Two riders of 80 kg share a bench on a rail inspection vehicle. The bench stands on four legs of 25 × 2.5 mm steel tube, two at each end, and comes off by hand whenever the vehicle is carried. Please design what joins the two legs of one end and holds them down. There are 40 a year.

Take the middle between the two legs as datum. The legs stand 105 mm ahead of and behind it. Below is a 3 mm floor on a frame tube 40 mm wide, centred under the legs; the floor's edge is flush with the tube's outer side. M8 threads in the tube lie 60 mm ahead of and behind the datum. They take star knobs 40 mm across on M8 studs, with a 14 mm hub. Allow 430 N down each leg, doubled for jolts. Rain reaches it.

The legs are steel, so the foot is mild steel too and can be welded to them, then powder coated with the bench. It is a flat laser-cut strip, 260 × 40 × 4 mm.

At 40 mm it is as wide as the frame tube, so each leg's load goes straight down into the tube and nothing sticks out past the floor. That leaves 7.5 mm beside each leg for the weld, and 12.5 mm beyond it at the ends.

Two 10 mm holes at ±60 mm let the M8 studs through with 2 mm of play, which takes up the distortion of a welded bench, while the 14 mm hub still covers the hole. Between a knob's rim and the nearer leg there is 12.5 mm of room to turn it. The corners are rounded to 6 mm, as people handle the bench.

The part in build123d (millimetres):

```python
"""Front seat foot."""

import math
from build123d import *

X, Y, Z = Vector(1, 0, 0), Vector(0, 1, 0), Vector(0, 0, 1)
SIDES = (1, -1)
KNOB_HOLE = 10
TUBE_W = 40
LEG_Y = 105
SEAT_FOOT_T = 4
FRONT_SEAT_KNOB = 60


def at(point, way=Z, across=None):
    """A place whose z points along way."""
    return Plane(Vector(point), z_dir=way, x_dir=across).location


def bosses(points, d, way, length, mode=Mode.ADD):
    with Locations(*[at(p, way) for p in points]):
        Cylinder(d / 2, length, align=(Align.CENTER, Align.CENTER, Align.MIN), mode=mode)


def holes(points, d, way, depth):
    if points:
        bosses(points, d, way, depth, Mode.SUBTRACT)


def outline(points, radius=0):
    """A polygon; radius is one for all corners, or one for each."""
    radii = radius if isinstance(radius, (list, tuple)) else [radius] * len(points)
    turn = sum(a[0] * b[1] - b[0] * a[1] for a, b in zip(points, [*points[1:], points[0]]))
    with BuildSketch() as face:
        Polygon(*(points if turn > 0 else points[::-1]), align=None)
        for r in sorted(set(radii) - {0}):
            fillet([face.vertices().sort_by_distance((*p, 0))[0] for p, q in zip(points, radii) if q == r], r)
    return face.sketch


def rounded(w, h, radius, middle=(0, 0)):
    return outline([(middle[0] + i * w / 2, middle[1] + k * h / 2) for i, k in ((1, 1), (-1, 1), (-1, -1), (1, -1))], radius)


def prism(sketch, axis, start, end, mode=Mode.ADD):
    """Extrudes along an axis; the sketch is drawn in (y, z), (x, z) or (x, y)."""
    plane, way = {"X": (Plane.YZ, X), "Y": (Plane.XZ, Y), "Z": (Plane.XY, Z)}[axis]
    extrude(Pos(way * start) * (plane * sketch), amount=abs(end - start), dir=way * math.copysign(1, end - start), mode=mode)


with BuildPart() as foot:
    prism(rounded(TUBE_W, 2 * LEG_Y + 50, 6), "Z", 0, SEAT_FOOT_T)
    holes([(0, s * FRONT_SEAT_KNOB) for s in SIDES], KNOB_HOLE, Z, SEAT_FOOT_T)

result = foot.part
```
